Warm air leaves a vending machine's machine room through a hatch low in its back panel. The hatch also lets the cooling unit in and out, so its cover must come off.

- Hatch: 390 mm wide, 255 mm high. Datum: the middle of its lower edge, which is also the cabinet's lower edge; the cover must not hang below it.
- Back panel: 1.21 mm steel, with pilot holes for 4.2 mm tapping screws 207 mm to each side, at heights of 40 and 220 mm.
- Air: from a fan 211 mm across; the cover's free area should be no smaller than the fan's.
- A 12 mm test finger must not pass.
- Indoors, in dust; no load but handling.
- Yearly need: 1,000.

The fan sweeps π / 4 x 211² = 35,000 mm². Slots 65 x 6 mm keep the 12 mm finger out and give 382 mm² each, so 95 of them, in 5 columns and 19 rows, open 36,300 mm². Webs of 10 mm between the columns and 6 mm between the rows hold the sheet together. The whole field lies inside the hatch, so the panel behind blocks none of it.

The cover is a flat plate, 440 x 270 mm. It laps the panel by 25 mm at each side, where the screws sit, and by 15 mm at the top; below, it ends flush with the cabinet. The four holes are 4.5 mm, clear for the 4.2 mm screws.

With nothing to carry, 1.21 mm galvanised steel is enough. It is laser-cut in one run, with no bends, and powder coated.

The part in CadQuery (millimetres):

```python
"""Rear grille, drawn in its place on the cabinet.

The origin is on the floor under the cabinet's front left corner, with y to the back and z up.
The brief's datum, on the back panel's outer face, is at (295, 880, 60).
"""

import cadquery as cq

THIN = 1.21
BOTTOM = 60
DEPTH = 880
HATCH = (100, 490), (BOTTOM, 315)  # for the condensing unit
GRILLE_SCREWS = [(x, z) for x in (HATCH[0][0] - 12, HATCH[0][1] + 12) for z in (100, 280)]

grille = (
    cq.Workplane("XZ", origin=(sum(HATCH[0]) / 2, DEPTH, BOTTOM + 135))
    .rect(440, 270)
    .rarray(75, 12, 5, 19)
    .slot2D(65, 6)
    .extrude(-THIN)
)
screw_holes = (
    cq.Workplane("XZ", origin=(0, DEPTH - 6, 0))
    .pushPoints(GRILLE_SCREWS)
    .circle(4.5 / 2)
    .extrude(-12)
)

result = grille.cut(screw_holes)
```
